Short driven shaft for the second magneto of a belt drive. A pulley turns it and a coupling in front takes the torque off. All stations are in mm rearward from the front face of the front bearing.
- Coupling hub from −7 to 0: 17 mm bore, eight round-flute splines, 5 mm flutes 1.5 mm deep, held by a 1/4-28 screw.
- Two bearings with 20 mm bores, at 0 to 7 and 15 to 22.
- A spacer ring at 7 to 7.5, then a pulley web at 7.5 to 12 with a 24 mm bore and the same flutes.
- A fixed stub of the housing, 14.5 mm across, stands on the shaft's axis and reaches forward to 14.0 mm.
- 10 N m, 5,000 rpm, belt pull up to 1.5 kN at 8 mm.
- The hubs must have no lash.
- Yearly need: 100.

The housing's stub reaches through the rear bearing, so this shaft has to be hollow there. A 16 mm bore, 10 mm deep, clears the stub by 0.75 mm all round and 2.3 mm at its tip. It leaves a 2 mm wall under the rear bearing. That bearing carries only 1.5 × 4.5 / 15 = 0.45 kN of the belt's pull.

I turn it from tempered 42CrMo4 bar and grind both journals. A 26 mm collar behind the pulley web is the stop for the web, spacer ring, front bearing and coupling hub, which one screw clamps together. The nose ends 0.3 mm short of the hub so that the clamp closes. The rear bearing is pressed against a 23 mm shoulder.

Flutes 0.03 mm narrower than the hub lobes take out the lash. The 1/4-28 hole runs through into the hollow. Round it, the 14 mm spline core sees about 19 MPa at 10 N m.

The model, in FreeCAD:

```python
"""Outer shaft. Short shaft of the outer magneto

Z points forward, and Z = 0 lies 5.5 mm in front of the front bearing's front face.
"""

import FreeCAD as App
import Part
from FreeCAD import Vector

CUP_FLOOR_Z = -3.8
CUP_FLOOR_T = 1.7
BEARING_BORE = 20
BEARING_W = 7
FRONT_JOURNAL_D = BEARING_BORE + 0.003  # a light fit is enough, as the coupler clamps this ring
REAR_JOURNAL_D = BEARING_BORE + 0.007  # the middle of k5
LEAD_IN = 0.5
SHIM_T = 0.5
WEB_T = 4.5
FLUTES, FLUTE_D, FLUTE_DEPTH = 8, 5, 1.5
SPLINE_PLAY, FLUTE_GRIP = 0.03, 0.03  # play on the crests, and how much narrower a flute is than its lobe
COUPLER_SPLINE_D, SPROCKET_SPLINE_D = 17, 24
HUB_H = 1.5  # front face of the coupling hub, from Z = 0
TAIL_D = 23
FRONT_BEARING_Z = CUP_FLOOR_Z - CUP_FLOOR_T
WEB_Z = FRONT_BEARING_Z - BEARING_W - SHIM_T
COLLAR_D, COLLAR_T = 26, 1.2
COLLAR_Z = WEB_Z - WEB_T - COLLAR_T
OUTER_BEARING_Z = -20.5
DRAW = 0.3  # shafts and journals end short, so that the end screws clamp the stack
NOSE_Z = HUB_H - DRAW
SHAFT_CHAMFER = 0.4
SHAFT_HOLLOW_D, SHAFT_HOLLOW_DEPTH = 16, 10
QUARTER = 6.35


def section(points):
    """A half section through (radius, z) points, ready to revolve about Z."""
    return Part.Face(Part.makePolygon([Vector(r, 0, z) for r, z in [*points, points[0]]]))


def flute_radius(major):
    """The circle on which the centres of a spline's flutes lie."""
    return major / 2 - FLUTE_DEPTH + FLUTE_D / 2


def shaft_front():
    """(radius, z) points from the front end to the collar behind the sprocket."""
    nose, journal, seat = (COUPLER_SPLINE_D - SPLINE_PLAY) / 2, FRONT_JOURNAL_D / 2, (SPROCKET_SPLINE_D - SPLINE_PLAY) / 2
    step, seat_z, c = FRONT_BEARING_Z - DRAW, WEB_Z - DRAW, SHAFT_CHAMFER
    return [(nose - c, NOSE_Z), (nose, NOSE_Z - c), (nose, step), (journal - LEAD_IN, step), (journal, step - LEAD_IN), (journal, seat_z),
            (seat - c, seat_z), (seat, seat_z - c), (seat, WEB_Z - WEB_T), (COLLAR_D / 2, WEB_Z - WEB_T), (COLLAR_D / 2, COLLAR_Z)]


def outer_shaft_rear():
    journal, end, c = REAR_JOURNAL_D / 2, OUTER_BEARING_Z - BEARING_W + DRAW, SHAFT_CHAMFER
    return [(TAIL_D / 2, COLLAR_Z), (TAIL_D / 2, OUTER_BEARING_Z), (journal, OUTER_BEARING_Z), (journal, end + c), (journal - c, end)]


FLUTE_L = NOSE_Z - FRONT_BEARING_Z + DRAW

end = outer_shaft_rear()[-1][1]
profile = section([(0, NOSE_Z), *shaft_front(), *outer_shaft_rear(), (0, end)])
shaft = profile.revolve(Vector(0, 0, 0), Vector(0, 0, 1), 360)

for major, z, length in ((COUPLER_SPLINE_D, NOSE_Z, FLUTE_L), (SPROCKET_SPLINE_D, WEB_Z, WEB_T)):
    flute = Part.makeCylinder((FLUTE_D - FLUTE_GRIP) / 2, length, Vector(flute_radius(major), 0, z - length))
    for i in range(FLUTES):
        shaft = shaft.cut(flute.rotated(Vector(0, 0, 0), Vector(0, 0, 1), i * 360 / FLUTES))

shaft = shaft.cut(Part.makeCylinder(QUARTER / 2, NOSE_Z - end + 2, Vector(0, 0, end - 1)))
shaft = shaft.cut(Part.makeCylinder(SHAFT_HOLLOW_D / 2, SHAFT_HOLLOW_DEPTH, Vector(0, 0, end)))

result = shaft
Part.show(result)
```
